A test bench has a bolted cabinet, 605 mm high, in 40 × 40 mm slot profile with 8 mm slots. Design its corner upright, ideally one part for all four corners.

- Datum: the upright's lower end.
- Rails butt against it, each held by an M8 button screw in its end. The screw's head slides in the upright's slot and is tightened from the far side with a hex key.
- Rail axes lengthwise: 20 and 585 mm at every corner; also 254 and 488 mm at one front corner, 157 and 488 mm at the other.
- Rail axes crosswise: 20 and 585 mm, and 254 mm at one end.
- A 12 mm thick worktop edge is held down by one countersunk M8 × 25 screw in the upper end.
- About 500 N down on each. 160 a year.

The load hardly matters to a 40 mm profile; access to the joints decides the part. Every rail screw sits with its head in the slot, so the key has to come through the upright.

That asks for 7 mm cross holes on the rails' axes: five lengthwise, at 20, 157, 254, 488 and 585 mm, and three crosswise, at 20, 254 and 585 mm. No corner uses all of them. Drilling the full set costs a few seconds and saves keeping four different posts that could be mixed up.

The post is 6063 profile, sawn to 605 mm. Its core hole is 6.8 mm, the tapping size for M8, so the upper end is only tapped, 16 mm deep. The worktop's screw reaches 13 mm into it. Nothing screws into the lower end, so it stays untapped.

The model, in build123d:

```python
"""Corner post."""

from functools import cache
from build123d import *

X, Y, Z = Vector(1, 0, 0), Vector(0, 1, 0), Vector(0, 0, 1)
ADD, CUT, KEEP = Mode.ADD, Mode.SUBTRACT, Mode.INTERSECT
P, SLOT, LIP = 40, 8.4, 4.5  # profile 40 x 40, slot 8
BASE = 320
HEIGHT = 605
LOW_Z, DOOR_RAIL_Z, MID_Z, UPPER_Z, HIGH_Z = BASE + P / 2, 477, 574, 808, BASE + HEIGHT - P / 2


def facing(at, way=Z, x=None):
    return Plane(origin=at, x_dir=x, z_dir=way).location


def grid(across, along, z=0):
    """The corners of a rectangle of holes, or a pair if one side is 0."""
    return [Vector(x, y, z) for x in sorted({-across / 2, across / 2}) for y in sorted({-along / 2, along / 2})]


def both(size):
    return -size / 2, size / 2


def outline(corners, plane=Plane.XY):
    """A closed outline through corners (u, v) or (u, v, radius)."""
    with BuildSketch() as sketch:
        Polygon(*[c[:2] for c in corners], align=None)
        for u, v, radius in (c for c in corners if len(c) > 2):
            fillet(sketch.vertices().sort_by_distance((u, v, 0))[0], radius)
    return plane * sketch.sketch


def prism(corners, span, axis="z", mode=ADD):
    """Extrudes an outline, drawn in (x, y), (x, z) or (y, z), over a span of the third axis."""
    plane, way = {"z": (Plane.XY.offset(span[0]), Z), "y": (Plane.XZ.offset(-span[0]), Y), "x": (Plane.YZ.offset(span[0]), X)}[axis]
    extrude(outline(corners, plane), span[1] - span[0], dir=way, mode=mode)


def rods(points, way, d, length, mode=ADD):
    with Locations(*[facing(p, way) for p in points]):
        Cylinder(d / 2, length, align=(Align.CENTER, Align.CENTER, Align.MIN), mode=mode)


def drill(points, way, d, depth):
    rods(points, way, d, depth, CUT)


STRIP_DEPTH, CORE = 2.5, 6.8
SLOT_HALF = [(20, 4.8), (20 - STRIP_DEPTH, 5.3), (20 - STRIP_DEPTH, SLOT / 2), (20 - LIP, SLOT / 2), (20 - LIP, 10), (12.5, 10), (7.7, 5.2)]
PROFILE_FACE = [(20, -18.5), *[(x, -y) for x, y in SLOT_HALF], *SLOT_HALF[::-1], (20, 18.5)]
PROFILE = [p for turn in (lambda x, y: (x, y), lambda x, y: (-y, x), lambda x, y: (-x, -y), lambda x, y: (y, -x)) for p in (turn(*q) for q in PROFILE_FACE)]
PROFILE_VOIDS = grid(30, 30)


def mitres(length):
    """Cuts both ends at 45 degrees; the long side is -y."""
    prism([(-P / 2, 0), (-P / 2, length), (P / 2, length - P), (P / 2, P)], both(2 * P), "x", KEEP)


@cache
def make_profile(length, tapped=(20, 20), along_x=(), along_y=(), hole=7, mitred=False):
    """Slot profile along z. The cross holes let a key reach the joining screws."""
    with BuildPart() as part:
        prism(PROFILE, (0, length))
        drill([(0, 0, 0)], Z, CORE, length)
        drill(PROFILE_VOIDS, Z, 5.5, length)
        for z, way, depth in zip((0, length), (Z, -Z), tapped):
            if depth:
                drill([(0, 0, z)], way, 8, depth)
        for way, spots in ((X, along_x), (Y, along_y)):
            if spots:
                drill([Z * z - way * P / 2 for z in spots], way, hole, P)
        if mitred:
            mitres(length)
    return part.part


result = make_profile(HEIGHT, (0, 16), tuple((z - BASE for z in (LOW_Z, DOOR_RAIL_Z, MID_Z, UPPER_Z, HIGH_Z))), tuple((z - BASE for z in (LOW_Z, MID_Z, HIGH_Z))))
```
